- Steadies the hollow wooden head of a still display figure on its neck.
- The neck is a 14 mm round wooden peg. It comes up through the head's floor, a 6 mm plywood panel, and ends 25 mm above it.
- The head is 174 mm high and rises from that floor.
- Inside, there is at least 50 mm of free floor from the peg's axis in every direction.
- Load: a knock of 20 N sideways at the top of the head. The head must not work loose or turn.
- Hidden once the head is closed, and dry.
- Two figures are built a year.

A 20 N knock at 174 mm puts 3.5 N m into the neck. If only the 6 mm floor held the peg, the wood at the hole's edges would see about 6 × 3,480 / (14 × 6²) = 41 MPa and crush. Another 25 mm of wood makes the grip 31 mm long and brings that down to 1.6 MPa.

So the part is a plain pine block, 45 × 45 × 25 mm, sawn from stock, with a hole right through. Its height uses all of the peg that stands above the floor.

The hole is 14.1 mm in diameter, which leaves a thin film for glue round the peg. The square foot gives nearly 1,900 mm² of glue face on the floor, so the head can't twist on its neck. Nobody sees it, so it gets no chamfers and no finish.

The model, in FreeCAD:

```python
"""Neck block."""

import FreeCAD as App
import Part
from FreeCAD import Vector

GLUE = 0.1
NECK_PEG_D = 14
NECK_BLOCK_W, NECK_BLOCK_H = 45, 25

socket = Part.makeBox(NECK_BLOCK_W, NECK_BLOCK_W, NECK_BLOCK_H,
                      Vector(-NECK_BLOCK_W / 2, -NECK_BLOCK_W / 2, 0))
socket = socket.cut(Part.makeCylinder((NECK_PEG_D + GLUE) / 2, NECK_BLOCK_H))

result = socket
Part.show(result)
```
